The outer half of a left-handed mecanum wheel for a 0.9 kg toy car closes over ten free rollers and drives the wheel with up to 0.10 N m; 200,000 are needed a year. From the wheel's middle plane, roller centres lie at 41 mm radius, with axes at 45° whose outer ends lean clockwise seen from outside; each roller is 18 mm across at its middle and ends in a rounded knob 4.4 mm across, 19.1 mm from its centre. A nylon shaft ends 12 mm outside that plane, with a hole for a 2.6 mm screw and an 8 mm long hexagon, which tapers from 7 mm across flats at its root to 6.83 mm at its end. The inner half offers three 5.5 mm collars with screws at 20.5 mm radius, at 0°, 108° and 252° from a roller's centre, which rise 4 mm from a floor 3.6 mm outside that plane; the wheel may be 45 mm wide, and only rollers may touch the floor.

Loose pins would be ten more pieces to fit in each wheel, so the two hub halves themselves trap the rollers' ends. This half is moulded in ABS.

- Ten domed sockets, 4.6 mm across, hold the knobs with 0.2 mm of play. They open along the axle and have lead-ins, so the half drops over all ten rollers at once and the mould needs no slides.
- A zigzag wall follows the rollers and joins the sockets to a central drum. It is hollow behind, and all its flanks are about 1.3 mm thick, which puts the ridges 19.6 mm from the middle plane. If the ridges rose to the drum's face, the flanks along the rollers' sides would grow from 1.5 mm to about 3.4 mm there, cool slowly and perhaps sink.
- The rim's largest radius is 45.6 mm and the sockets' domes reach about 47 mm, inside the 50 mm reach of the rollers. The drum's outer face stands 20.5 mm from the middle plane.
- The hexagon's seat is 7.8 mm deep. One screw holds the wheel on it, with its head sunk in the dished face. The seat is 6.80 mm across flats at its floor, which makes it 0.03 mm tight on the shaft all along, and the screw draws it home. At 6.92 mm it would be 0.09 mm loose, and only the screw's grip, which fades as the plastics creep, would keep the wheel from rattling.
- Ten ribs stiffen the dish.
- Three 5.4 mm bosses enter the inner half's collars, which centre and clock the two halves.

The model, in FreeCAD:

```python
"""Left outer hub."""

import math
import FreeCAD as App
import Part
from FreeCAD import Vector

DRAFT, LEAST_DRAFT = 1, 0.6
RIB = 1.1
PLAY = 0.2
PILOT = 2.15
BOSS_D = 5.4
THROUGH = 2.9
WELL_D = 5.5
ROLLERS, ROLLER_ANGLE, ROLLER_R = 10, 45, 41
KNOB_D, KNOB_AT = 4.4, 19.1  # the rollers' ends, which run in the hub's sockets
HUB_HALF_W, RIM_R = 20.5, (45.6, 45, 42.3)  # the rim at the lugs' tips, at its shoulder and at the hub's face
LUG_TIP = 7
VALLEY = [(17.75, 7.6), (0, 10.4)]  # a roller's room in the hub, along and across its axis
FACET = [(-12.8, 5), (7.3, 19.6), (22, 5)]  # the back of that wall, 1.3 from the room, round the wheel and along the axle
HUB_WALL = 1.3
DRUM_R, DRUM_SPLIT, DISH_Z = 26.3, 3.6, 12
HUB_SCREW_R = 20.5
HUB_SCREW_ANGLES = (0, 108, 252)
SOCKET_MOUTH = (3.1, 50)
HEX_AF, HEX_L = 7, 8

ORIGIN, X_AXIS, Z_AXIS = Vector(0, 0, 0), Vector(1, 0, 0), Vector(0, 0, 1)


def sin(angle):
    return math.sin(math.radians(angle))


def cos(angle):
    return math.cos(math.radians(angle))


def tan(angle):
    return math.tan(math.radians(angle))


def post(x, y, root, tip, d, draft=DRAFT):
    """A boss, peg or cored hole along z: d across at its tip, wider toward its root."""
    height, base, way = abs(tip - root), Vector(x, y, root), Vector(0, 0, tip - root)
    if draft:
        return Part.makeCone(d / 2 + height * tan(draft), d / 2, height, base, way)
    return Part.makeCylinder(d / 2, height, base, way)


def bore(x, y, mouth, end, d):
    """A cored hole or a journal along z: d across at its mouth or root, with the least draft."""
    return post(x, y, mouth, end, d - 2 * abs(end - mouth) * tan(LEAST_DRAFT), LEAST_DRAFT)


def pad(x0, x1, y0, y1, root, tip, draft=DRAFT):
    """A rib, block or pocket along z: x0 to x1 by y0 to y1 at its tip, wider toward its root."""
    grow = abs(tip - root) * tan(draft)
    return Part.makeLoft([rectangle(x0 - more, x1 + more, y0 - more, y1 + more, z) for z, more in ((root, grow), (tip, 0))], True, True)


def rectangle(x0, x1, y0, y1, z):
    return polygon([(x0, y0, z), (x1, y0, z), (x1, y1, z), (x0, y1, z)])


def polygon(corners):
    """A closed wire through corners (x, y, z)."""
    points = [Vector(*corner) for corner in corners]
    return Part.Wire(Part.makePolygon(points + points[:1]))


def hexagon(af, z):
    """A hexagon, af across its flats, with a corner on +x."""
    r = af / 2 / cos(30)
    return polygon([(r * cos(a), r * sin(a), z) for a in range(0, 360, 60)])


def turned(profile):
    """A solid of revolution about z from (radius, z) corners."""
    return Part.Face(polygon([(r, 0, z) for r, z in profile])).revolve(ORIGIN, Z_AXIS, 360)


def around(shape, count, start=0):
    return [shape.rotated(ORIGIN, Z_AXIS, start + k * 360 / count) for k in range(count)]


def knob(r, z):
    """The corners (radius, z) of a rounded end, chamfered twice."""
    return [*((r * cos(a), z + r * sin(a)) for a in (-15, 15, 45, 75)), (0, z + r * sin(75))]


def along_radius(corners):
    """A prism along the first roller's radius over corners (round the wheel, along the axle)."""
    x0, x1 = DRUM_R - 6, 2 * ROLLER_R
    return Part.Face(polygon([(x0, y, z) for y, z in corners])).extrude(Vector(x1 - x0, 0, 0))


def socket():
    """The coned seat for a roller's end, with a lead-in. It opens along the axle, so that the hub halves close over the rollers."""
    r, y, z = KNOB_D / 2 + PLAY / 2, KNOB_AT * sin(ROLLER_ANGLE), KNOB_AT * cos(ROLLER_ANGLE)
    cone, face, (mouth, flare) = r * tan(ROLLER_ANGLE / 2), VALLEY[0][0], SOCKET_MOUTH
    seat = turned([(0, LUG_TIP - 1), (r + (z + cone - LUG_TIP + 1) * tan(DRAFT), LUG_TIP - 1), (r, z + cone), (cone, z + r), (0, z + r)])
    seat = seat.rotated(ORIGIN, Z_AXIS, 200).translated(Vector(0, y, 0))
    funnel = post(0, 0, face - 0.3, face + 1.2, 2 * (mouth - 1.2 * tan(flare)), flare)
    funnel = funnel.rotated(ORIGIN, Z_AXIS, 90).rotated(ORIGIN, X_AXIS, -ROLLER_ANGLE)
    return seat.fuse(funnel).translated(Vector(ROLLER_R, 0, 0))


def socket_dome():
    """The outside of a roller's socket."""
    r, y, z = KNOB_D / 2 + PLAY / 2 + HUB_WALL, KNOB_AT * sin(ROLLER_ANGLE), KNOB_AT * cos(ROLLER_ANGLE)
    head = knob(r / cos(15), z)[1:]
    dome = turned([(0, LUG_TIP - 1), (r + (head[0][1] - LUG_TIP + 1) * tan(DRAFT), LUG_TIP - 1), *head])
    return dome.rotated(ORIGIN, Z_AXIS, 200).translated(Vector(ROLLER_R, y, 0))


def valleys():
    """The room that the rollers take out of a right-hand hub half, outside its drum."""
    (t0, n0), (t1, n1) = VALLEY
    places = [(t0, n0), (t1 - (t0 - t1) / 4, n1 + (n1 - n0) / 4), (t0, -t0)]
    corners = [(t * sin(ROLLER_ANGLE) - n * cos(ROLLER_ANGLE), t * cos(ROLLER_ANGLE) + n * sin(ROLLER_ANGLE)) for t, n in places]
    room = post(0, 0, -DRUM_SPLIT - 1, LUG_TIP, 5 * ROLLER_R, 0)
    room = room.fuse(around(along_radius(corners), ROLLERS))
    return room.cut(post(0, 0, HUB_HALF_W, -DRUM_SPLIT - 2, 2 * (DRUM_R + HUB_WALL) - 0.2, 0.6))


def crown(start):
    """The drum and ten lugs of a hub half: a zigzag wall with a domed socket for each roller."""
    top = HUB_HALF_W + 0.3
    # one room behind all the lugs, which passes over their ridges
    hollow = post(0, 0, LUG_TIP + HUB_WALL, top, 3 * ROLLER_R, 0)
    hollow = hollow.cut([*around(along_radius(FACET), ROLLERS), post(0, 0, LUG_TIP, top + 1, 2 * (DRUM_R + HUB_WALL) + 0.4)])
    lugs = turned([(0, start), (RIM_R[0], start), (RIM_R[1], HUB_HALF_W - 5), (RIM_R[2], HUB_HALF_W), (0, HUB_HALF_W)])
    lugs = lugs.cut(hollow)
    lugs = lugs.fuse(around(socket_dome(), ROLLERS))
    lugs = lugs.cut(valleys())
    return lugs.cut(around(socket(), ROLLERS))


def hub_screws():
    return [(HUB_SCREW_R * cos(a), HUB_SCREW_R * sin(a)) for a in HUB_SCREW_ANGLES]


def make_right_outer_hub():
    face, mouth = DISH_Z + HUB_WALL, DISH_Z - HEX_L + PLAY
    hub = crown(DRUM_SPLIT)
    hub = hub.cut(post(0, 0, HUB_HALF_W + 1, face, 2 * DRUM_R, 2))  # the dished face
    hub = hub.cut(post(0, 0, DRUM_SPLIT - 1, DISH_Z, 2 * DRUM_R - 0.3))
    hub = hub.fuse([post(0, 0, face - 0.5, face + 4.5, WELL_D + 2.6), post(0, 0, DISH_Z + 0.5, mouth, HEX_AF + 4.2)])
    hub = hub.fuse(around(pad(WELL_D / 2 + 0.6, DRUM_R + 0.5, -RIB / 2, RIB / 2, face - 0.5, face + 2.5), ROLLERS))
    hub = hub.fuse([post(x, y, DISH_Z + 0.5, DRUM_SPLIT, BOSS_D) for x, y in hub_screws()])
    hub = hub.cut([bore(x, y, DRUM_SPLIT, DISH_Z, PILOT) for x, y in hub_screws()])
    # a seat for the shaft's hexagon, wider toward its mouth and 0.03 tight all along
    af = HEX_AF - 0.2
    hub = hub.cut(Part.makeLoft([hexagon(af + 2 * HEX_L * tan(LEAST_DRAFT), DISH_Z - HEX_L), hexagon(af, DISH_Z)], True, True))
    hub = hub.cut([post(0, 0, face + 5, face, WELL_D), post(0, 0, DISH_Z - 1, face + 1, THROUGH, 0)])
    return hub.removeSplitter()


result = make_right_outer_hub().mirror(ORIGIN, Vector(0, 1, 0))
Part.show(result)
```
